At each corner of a wheeled machine base, a short member ties the end crossmember to a lower lengthwise beam. 1,200 are needed a year.

Distances run inward from the crossmember's inner face; heights from the member's underside.

- The crossmember is 40 mm high, with its underside at height 0. The tops must be flush, because a parked carriage rests on both.
- A castor plate, top at height 0, reaches 55 to 65 mm inward.
- The beam is 40 mm wide, with its top at height 0. It starts at 145 mm and runs on inward.
- An M16 levelling stud rises at 130 mm, to between 8 and 28 mm above the underside.
- On uneven floors one wheel carries 1.7 kN. Its contact point can swing to 22 mm outside the datum face.
- Wet mortar and knocks.

The flush top fixes the height at 40 mm, so I use 40 x 40 x 2.5 mm square tube in S235. It is sawn square, welded at the crossmember, castor plate and beam, and painted with the base.

A length of 215 mm laps the beam by 70 mm, which leaves room for long side welds. The stud needs a way in, so the underside has an 18 mm hole, 85 mm from the inner end. It goes through the lower wall only; the top stays closed under the carriage.

That hole is the weakest section. The wheel acts up to 152 mm away: 1.7 kN x 0.152 m = 260 N m. With the hole taken out, the section modulus is about 2,900 mm³, so the stress is 89 MPa against a yield of 235 MPa.

The model, in CadQuery:

```python
"""Side rail.

z = 0 is the inner end, and z runs outward to the crossmember's inner face at z = 215; the underside is at y = -20."""

import cadquery as cq

CLEAR = {3: 3.4, 4: 4.5, 5: 5.5, 6: 6.6, 8: 9, 10: 11, 12: 13, 16: 18}  # clearance hole for each thread size
TUBE_R = 4
RAIL = 40
RAIL_WALL = 2.5
SIDE_RAIL_L = 215
FOOT_IN = 85
FOOT_M = 16


def tube(w, h, wall, length, r=TUBE_R):
    outer = cq.Workplane("XY").rect(w, h).extrude(length).edges("|Z").fillet(r)
    inner = cq.Workplane("XY").rect(w - 2 * wall, h - 2 * wall).extrude(length).edges("|Z").fillet(r - wall)
    return outer.cut(inner)


rail = tube(RAIL, RAIL, RAIL_WALL, SIDE_RAIL_L)

# room for the foot's stud
stud_hole = (
    cq.Workplane("XZ", origin=(0, -RAIL / 2, FOOT_IN))
    .circle(CLEAR[FOOT_M] / 2)
    .extrude(-2 * RAIL_WALL)
)

result = rail.cut(stud_hole)
```
